A levelling rod, 1,000 mm between pins, keeps a palletizing robot's gripper level. It is made in two halves; this is the lower one, 300 a year.

- Datum: the lower pin's axis and the face it stands on. The pin has a 35 mm collar up to 6 mm, a 30 mm shoulder up to 9 mm, and a 25 mm journal from there to 38.5 mm.
- The halves meet 500 mm from this pin. The upper half will copy whatever joint is chosen and takes the threads.
- At the worst overrun a motor housing of 107 mm radius stands in the rod's plane, its centre 209 mm along and 95 mm to one side of the pin line.
- Pull and push: about 16 kN in an emergency stop, 22 kN at the drives' peak.
- The pivot must have no play and keep its grease in dusty air.

The housing reaches 107 − 95 = 12 mm across the pin line, so no straight rod fits. I crank the shank 54 mm to the far side; its near edge lies 35 mm off the line and clears the housing by 23.

That offset governs strength. At 22 kN the shank, 38 deep and 36 thick with 5 mm pockets, sees 22,000 · 54 / 8,200 = 145 MPa of bending and 19 of pull. Ductile iron yields near 250. The bent shape with eye and flange suits sand casting.

The eye is 44 wide and 66 across. It takes two tapered roller bearings, 25 by 47, against a 7 mm lip that also seats the seal. Four M3 threads hold a cap.

Two 10 mm dowels align the halves, and four M8 screws of class 12.9 pass through a 14 mm flange, 27 mm either side of its middle. Fully tightened, they clamp with about 116 kN. The joint stays shut in an emergency stop and is at its limit at the drives' peak.

CAD program (build123d, mm):

```python
"""Rear rod foot.

The origin is the middle of the eye, on the pin's axis and 24 mm above the face that the pin stands on.
x runs toward the upper pin, z toward the pin's free end; the motor housing comes from the -y side.
"""

import math
from collections import namedtuple
from build123d import *

ARM_L = 1000
DRAFT_ANGLE = 1.5
DRAFT = math.tan(math.radians(DRAFT_ANGLE))
EYE = "eye"  # marks a circle that an outline wraps round
LEAD = 0.5  # lead-in of seats and dowel holes
EDGE = 0.5
RING_FIT = 0.03  # N7 seats of bought rings are drawn this much under the ring's diameter; dowel holes at the nominal size
PITCH = {3: 0.5, 4: 0.7, 5: 0.8, 6: 1, 8: 1.25, 10: 1.5, 12: 1.75, 16: 2}
CLEAR = {3: 3.4, 4: 4.5, 5: 5.5, 6: 6.6, 8: 9, 10: 11, 12: 13.5, 16: 17.5}
DOWEL_D, DOWEL_L = 10, 24
SPOT = 2  # depth of a spot face in a cast surface


def polar(r, angle):
    return r * math.cos(math.radians(angle)), r * math.sin(math.radians(angle))


def circle_of(r, count, start=0.0):
    return [polar(r, start + 360 * k / count) for k in range(count)]


def corners_of(x, y):
    return [(sx * x, sy * y) for sy in (-1, 1) for sx in (-1, 1)]


def oblong(x0, y0, x1, y1, r):
    return [(x0, y0, r), (x1, y0, r), (x1, y1, r), (x0, y1, r)]


def slot(a, b, width):
    return [(*a, width / 2, EYE), (*b, width / 2, EYE)]


class Ring(namedtuple("Ring", "bore od width")):
    @property
    def seat(self):
        return self.od - RING_FIT


ROD_BEARING, ROD_SEAL = Ring(25, 47, 15), Ring(35, 42, 4)  # 32005
POCKET_H = 5
ROD_DOWEL_X = 11
ROD_HALF = 18
ROD_EYE_R = 33
EYE_HALF = 22
EYE_LIP = 7
ROD_SCREWS = circle_of(27.7, 4, 20)
ROD_FLANGE_T = 14
ROD_FLANGE_HALF = 21
ROD_EAR = 20
Rod = namedtuple("Rod", "length offset flange outline pockets")
REAR_ROD = Rod(ARM_L / 2, 54, 37, [(0, 0, 31, EYE), (105, 35, 150), (495, 35, 2), (495, 73, 2), (85, 73, 280)],
               [[(52, 23, 14, EYE), (103, 43, 150), (212, 54, 11, EYE), (92, 65, 150)], slot((272, 54), (443, 54), 22)])


def outline(corners, z=0.0, inset=0.0):
    """A face at height z, anticlockwise round corners (x, y, radius) and eyes (x, y, radius, EYE)."""
    sides = []
    for a, b in zip(corners, [*corners[1:], corners[0]]):
        ra, rb = (c[2] if EYE in c else 0 for c in (a, b))
        out = math.atan2(b[1] - a[1], b[0] - a[0]) - math.acos((ra - rb) / math.dist(a[:2], b[:2]))
        sides.append(Vector(math.cos(out), math.sin(out)))
    arcs = []
    for corner, before, after in zip(corners, [sides[-1], *sides], sides):
        turn, centre = math.atan2(before.cross(after).Z, before.dot(after)), Vector(*corner[:2], z)
        if EYE in corner:
            r, turn = corner[2] - inset, turn % math.tau
        else:
            r = max(corner[2] - inset, 1) if turn > 0 else -corner[2] - inset
            centre -= (before + after) * ((r + inset) / (1 + before.dot(after)))
        arcs.append([centre + way * r for way in (before, before.rotate(Axis.Z, math.degrees(turn) / 2), after)])
    edges = []
    for arc, following in zip(arcs, [*arcs[1:], arcs[0]]):
        edges += [Edge.make_three_point_arc(*arc), Edge.make_line(arc[2], following[0])]
    return Face(Wire(edges))


def drafted(corners, heights, widest=0.0, edge=0.0, inset=0.0, draft=DRAFT):
    """A cast body between two heights that narrows away from its widest plane, with rounded outer edges."""
    levels = sorted({*heights, *([widest] if min(heights) < widest < max(heights) else [])})
    body = Solid.make_loft([outline(corners, z, inset + draft * abs(z - widest)).outer_wire() for z in levels], ruled=True)
    if edge:
        body = body.fillet(edge, [e for z in heights if z != widest for e in body.edges().filter_by_position(Axis.Z, z - 0.01, z + 0.01)])
    return body


def slab(corners, half, edge=0.0, inset=0.0):
    return drafted(corners, (-half, half), edge=edge, inset=inset)


def recess(corners, face, depth):
    """A cast pocket with sloping sides in the face at that height."""
    out = math.copysign(1, face)
    return drafted(corners, (face + out, face - out * depth), widest=face + out, edge=3, draft=0.25)


def broken(profile):
    """A profile of (r, z) or (r, z, chamfer) as plain points."""
    points = []
    for k, (r, z, *size) in enumerate(profile):
        for other in (profile[k - 1], profile[(k + 1) % len(profile)]) if size else ():
            share = size[0] / math.dist((r, z), other[:2])
            points.append((r + (other[0] - r) * share, z + (other[1] - z) * share))
        points += [] if size else [(r, z)]
    return points


def half_section(profile):
    return Face(Wire.make_polygon([(r, 0, z) for r, z in broken(profile)]))


def spun(profile):
    return Solid.revolve(half_section(profile), 360, Axis.Z)


def boss(at, r, low, high, widest=0.0):
    """A round cast boss of radius r at its narrowest end."""
    levels = sorted({low, high, *([widest] if low < widest < high else [])})
    far = max(abs(z - widest) for z in levels)
    return Pos(*at) * spun([(0, low), *((r + DRAFT * (far - abs(z - widest)), z) for z in levels), (0, high)])


def faced_boss(at, r, low, high, stock, widest=0.0):
    """The same, with stock on the ends that are machined."""
    return boss(at, r - DRAFT * stock, low - stock * (low < widest), high + stock * (high > widest), widest)


def places(face, points):
    return [face * Pos(*p) for p in points]


def top(z, at=(0, 0)):
    return Pos(*at, z)


def under(z, at=(0, 0)):
    return Pos(*at, z) * Rot(180, 0, 0)


def cut(tool, *where):
    with Locations(*where):
        add(tool, mode=Mode.SUBTRACT)


def hole(d, depth):
    return spun([(0, 0), (d / 2, 0), (d / 2, -depth), (0, -depth)])


def tapped(d, depth):
    """A blind thread, with its core hole three pitches deeper."""
    core, end = (d - PITCH[d]) / 2, -depth - 3 * PITCH[d]
    return spun([(0, 0), (d / 2, 0), (d / 2, -depth), (core, -depth), (core, end), (0, end - core * math.tan(math.radians(20)))])


def seat(*steps):
    """A stepped bore of (diameter, depth) with a lead-in at its mouth."""
    profile, z = [(0, 0), (steps[0][0] / 2 + LEAD, 0)], -LEAD
    for d, depth in steps:
        profile, z = [*profile, (d / 2, z), (d / 2, -depth)], -depth
    return spun([*profile, (0, z)])


def rim_chamfer(r):
    """Breaks the edge of a round machined face."""
    return spun([(r - EDGE, 0), (r + EDGE, 0), (r + EDGE, -2 * EDGE)])


def edges_round(part, place):
    """The edges round the flat faces that lie level with that place."""
    level = Plane(place)
    return [edge for face in part.faces().filter_by(level) if level.contains(face.center(), 1e-3) for edge in face.outer_wire().edges()]


def dowel_hole(depth=DOWEL_L / 2 + 1):
    """A blind reamed hole, with the drilled hole that runs on under it."""
    r = DOWEL_D / 2
    return spun([(0, 0), (r + LEAD, 0), (r, -LEAD), (r, -depth), (r - 0.15, -depth), (r - 0.15, -depth - 2), (0, -depth - 2 - (r - 0.15) * math.tan(math.radians(20)))])


def pair(x):
    return [(-x, 0), (x, 0)]


def rod_joint(rod):
    """The flange face in the middle of a rod."""
    return Location(Plane((rod.length, rod.offset, 0), x_dir=(0, 1, 0), z_dir=(1, 0, 0)))


def rod_bolts(rod):
    return corners_of(rod.flange - 10, 10)


def rod_skin(rod, stock=0.0):
    with BuildPart() as skin:
        add(slab(rod.outline, ROD_HALF, 1.5))
        add([recess(pocket, side * ROD_HALF, POCKET_H) for pocket in rod.pockets for side in (-1, 1)], mode=Mode.SUBTRACT)
        add(faced_boss((0, 0), ROD_EYE_R, -EYE_HALF, EYE_HALF, stock))
        add(slab(oblong(rod.length - ROD_FLANGE_T - SPOT - 0.5, rod.offset - rod.flange, rod.length + 3, rod.offset + rod.flange, 2.5), ROD_FLANGE_HALF))
        if not stock:
            split(bisect_by=Plane(rod_joint(rod)), keep=Keep.BOTTOM)
    return skin.part


rod = REAR_ROD
mouth = top(EYE_HALF)
threaded = False

with BuildPart() as half:
    add(rod_skin(rod))
    chamfer(edges_round(half, rod_joint(rod)), EDGE)
    cut(rim_chamfer(ROD_EYE_R), top(EYE_HALF), under(-EYE_HALF))
    cut(seat((ROD_BEARING.seat, 2 * EYE_HALF - EYE_LIP), (ROD_SEAL.seat, 2 * EYE_HALF)), mouth)
    cut(seat((ROD_SEAL.seat, EYE_LIP)), mouth * under(-2 * EYE_HALF))
    cut(tapped(3, 10), *places(mouth, ROD_SCREWS))
    cut(dowel_hole(), *places(rod_joint(rod), pair(ROD_DOWEL_X)))
    cut(hole(8 if threaded else CLEAR[8], ROD_FLANGE_T + 2 * SPOT), *places(rod_joint(rod), rod_bolts(rod)))
    if not threaded:
        with Locations(*places(rod_joint(rod) * top(-ROD_FLANGE_T - SPOT), pair(ROD_EAR + rod.flange / 2))):  # seats of the screw heads
            Box(rod.flange, 3 * ROD_FLANGE_HALF, 2 * SPOT, mode=Mode.SUBTRACT)
        chamfer([edge for edge in edges_round(half, rod_joint(rod) * top(-ROD_FLANGE_T)) if abs(edge.center().Y - rod.offset) > ROD_EAR + 1], EDGE)

result = half.part
```
